- Fixed half of a vacuum chamber that coats a 200 mm wafer from trimethylaluminium and water vapour; walls 150 °C.
- Datum: footprint's middle, underside; y rearward.
- Lid: flat, 280 square, at z 32.5, pressed down by 6.8 kN. 4 mm cord rings, squares 228 (R14) and 260 (R16); their gap is pumped.
- Chuck: 208 x 11.4, 400 °C, 2 above the floor on 8 x 4 feet at (0, 80) and every 120°. Its stem port, 18 across, is central.
- Gas tube 6.35 at (88, -88); pump port 27 at (-88, 88); gap's tube 6.35 at (-35, 109.5).
- Underneath: M6 at (±122, ±122); 6.5 heater on a 240 square (R35); its M4 clips at (111.5, -50) and every quarter turn; 1.5 thermometer at (132, 0).
- Front clamps: M4, x ±111.5 and ±130.5, z 25. Rear hinge: M6, x ±21.5, z 13. Side struts: M6, y 129, z 15.5.
- 40 yearly.

Hot precursors and vacuum call for 316L, milled from one plate and electropolished after its ports are welded in. The cavity is 214 mm square, 3 mm clear of the chuck. Its corners hold both ports beyond the disc, so gas crosses the wafer diagonally.

The floor is 6 mm thick: 0.287 x 0.101 x 214² / 6² = 37 MPa, or 74 MPa doubled at the stem's hole.

The ring grooves are 3 mm deep, so the lid lands on metal with the 4 mm cords squeezed 25%. Between them runs a moat 0.8 mm deep. A 3 mm drilling leads down from it, leaning 25° to pass between the cavity and the heater's groove. Small notches let a pick lift the rings.

Four corner feet, 30 mm square and 1.5 mm high, lift the rest of the hot underside away from the support, so less heat leaks into it. All threads are blind, so none opens into the vacuum.

CAD program (CadQuery, mm):

```python
"""Reactor base."""

import math

import cadquery as cq

SIDES = (-1, 1)
PITCH = {4: 0.7, 6: 1}
BLOCK = 280
BLOCK_R = 3
BASE_H = 32.5
RIM_H = 31
FOOT_H = 1.5
FOOT = 30
HALF = BLOCK / 2
CAVITY, CAVITY_R, CAVITY_Z = 214, 16, 7.5
RINGS = {"inner": (228, 14), "outer": (260, 16)}
GROOVE_W = 5.2
GROOVE_H = 3
LAND = 4.5
THREAD_DEPTH = {"clip": 5.5, "base": 10, "fork": 9, "clevis": 11, "strut": 9.5}
STEM_HOLE = 18
FOOT_D = 8
NOTCH_D = 5
MOAT_H = 0.8
BLEED_D = 3
BLEED_TILT, BLEED_SPOT_D, BLEED_SPOT_H = 25, 5, 1.5
MOAT = 244
MOAT_R = 10
MOAT_W = 9
BASE_BOLTS, PORT_AT, PORT_SPIGOT = 244, 88, 27
WALL_HEATER = 240
WALL_HEATER_R = 35
WALL_HEATER_D = 6.5
CLIP_AT = 111.5
CLIP_ALONG, WALL_SENSOR, SENSOR_D = 50, (132, 0, 16), 1.5
CHUCK_GAP = 2
CHUCK_FEET = 160
PIVOT_Z = 25
CLEVIS_SCREWS = 43
CLEVIS_SCREW_DROP = 12
FORK_AT = 121
FORK_H = 12
FORK_SCREWS = 19
SWING_Z = RIM_H - FORK_H / 2
BALL_LOW = (0, 129, 15.5)
GAS_BORE = 4.6
SOCKET_D = 6.4
SOCKET = 3


def level(z):
    """A horizontal workplane at height z."""
    return cq.Workplane("XY", origin=(0, 0, z))


def core(d, pitch=None):
    """The drill for a thread."""
    return round(d - (pitch or PITCH[d]) + 0.01, 1)


def tap(d, depth, starts):
    """Blind threads, their core holes two pitches deeper."""
    thread = starts.circle(d / 2).extrude(depth)
    return thread.union(starts.circle(core(d) / 2).extrude(depth + 2 * PITCH[d]))


def slab(side, r, z0, z1):
    """A square with round corners, from z0 to z1."""
    return level(z0).rect(side, side).extrude(z1 - z0).edges("|Z").fillet(r)


def band(side, r, w, z0, z1):
    """A band w wide along a square with round corners."""
    return slab(side + w, r + w / 2, z0, z1).cut(slab(side - w, r - w / 2, z0, z1))


INLET, OUTFLOW = (PORT_AT, -PORT_AT), (-PORT_AT, PORT_AT)
CLIPS = [(CLIP_AT, -CLIP_ALONG), (CLIP_ALONG, CLIP_AT), (-CLIP_AT, CLIP_ALONG), (-CLIP_ALONG, -CLIP_AT)]
FORK_HOLES = [side * FORK_AT + way * FORK_SCREWS / 2 for side in SIDES for way in SIDES]
NOTCHES = [(0, -side / 2 + way * 3) for (side, _), way in zip(RINGS.values(), SIDES)]
TILT = math.radians(BLEED_TILT)
BLEED_END, BLEED_WAY = cq.Vector(-35, 109.5, FOOT_H + SOCKET), cq.Vector(0, -math.sin(TILT), -math.cos(TILT))
BLEED_DROP = BASE_H - MOAT_H - BLEED_END.z
BLEED = BLEED_END + cq.Vector(0, BLEED_DROP * math.tan(TILT), BLEED_DROP)  # in the moat's floor
BLEED_L = round(BLEED_DROP / math.cos(TILT)) + 1

base = (
    slab(BLOCK, BLOCK_R, 0, RIM_H)
    # it stands on four corner feet
    .cut(cq.Workplane("XY").box(BLOCK - 2 * FOOT, BLOCK, FOOT_H, centered=(True, True, False)))
    .cut(cq.Workplane("XY").box(BLOCK, BLOCK - 2 * FOOT, FOOT_H, centered=(True, True, False)))
)
side, r = RINGS["outer"]
base = base.union(slab(side + 2 * LAND, r + LAND, RIM_H, BASE_H))  # the land on which the lid stops
for side, r in RINGS.values():
    base = base.cut(band(side, r, GROOVE_W, BASE_H - GROOVE_H, BASE_H))
base = base.cut(slab(CAVITY, CAVITY_R, CAVITY_Z, BASE_H))

# Ports, heater groove and seats
bleed = cq.Workplane(cq.Plane(origin=BLEED, xDir=(1, 0, 0), normal=BLEED_WAY))
base = (
    base.cut(level(0).pushPoints([OUTFLOW]).circle(PORT_SPIGOT / 2).extrude(CAVITY_Z))
    .cut(level(0).circle(STEM_HOLE / 2).extrude(CAVITY_Z))
    .cut(level(0).pushPoints([INLET]).circle(GAS_BORE / 2).extrude(CAVITY_Z))
    .cut(level(0).pushPoints([INLET]).circle(SOCKET_D / 2).extrude(FOOT_H + SOCKET))
    .cut(level(CAVITY_Z - CHUCK_GAP).polarArray(CHUCK_FEET / 2, 90, 360, 3).circle(FOOT_D / 2).extrude(CHUCK_GAP))
    .cut(band(MOAT, MOAT_R, MOAT_W, BASE_H - MOAT_H, BASE_H))
    # spot face, square to the drill
    .cut(bleed.workplane(offset=-BLEED_SPOT_H).circle(BLEED_SPOT_D / 2).extrude(2 * BLEED_SPOT_H))
    # leads from the moat between the rings past the cavity to the moat tube
    .cut(bleed.circle(BLEED_D / 2).extrude(BLEED_L))
    .cut(level(FOOT_H).pushPoints([(BLEED_END.x, BLEED_END.y)]).circle(SOCKET_D / 2).extrude(SOCKET))
    # a pick lifts each ring here
    .cut(level(BASE_H - GROOVE_H).pushPoints(NOTCHES).circle(NOTCH_D / 2).extrude(GROOVE_H))
    .cut(band(WALL_HEATER, WALL_HEATER_R, WALL_HEATER_D + 0.1, 0, FOOT_H + WALL_HEATER_D))
    .cut(level(0).pushPoints([WALL_SENSOR[:2]]).circle((SENSOR_D + 0.1) / 2).extrude(WALL_SENSOR[2]))
    .cut(tap(4, THREAD_DEPTH["clip"], level(FOOT_H).pushPoints(CLIPS)))
    .cut(tap(6, THREAD_DEPTH["base"], level(0).rarray(BASE_BOLTS, BASE_BOLTS, 2, 2)))
)

# Threads for forks, clevis and gas springs
front = cq.Workplane(cq.Plane(origin=(0, -HALF, SWING_Z), xDir=(1, 0, 0), normal=(0, 1, 0)))
back = cq.Workplane("XZ", origin=(0, HALF, PIVOT_Z - CLEVIS_SCREW_DROP))
base = base.cut(tap(4, THREAD_DEPTH["fork"], front.pushPoints([(x, 0) for x in FORK_HOLES])))
base = base.cut(tap(6, THREAD_DEPTH["clevis"], back.pushPoints([(side * CLEVIS_SCREWS / 2, 0) for side in SIDES])))
for side in SIDES:
    flank = cq.Plane(origin=(side * HALF, BALL_LOW[1], BALL_LOW[2]), xDir=(0, 1, 0), normal=(-side, 0, 0))
    base = base.cut(tap(6, THREAD_DEPTH["strut"], cq.Workplane(flank)))

result = base
```
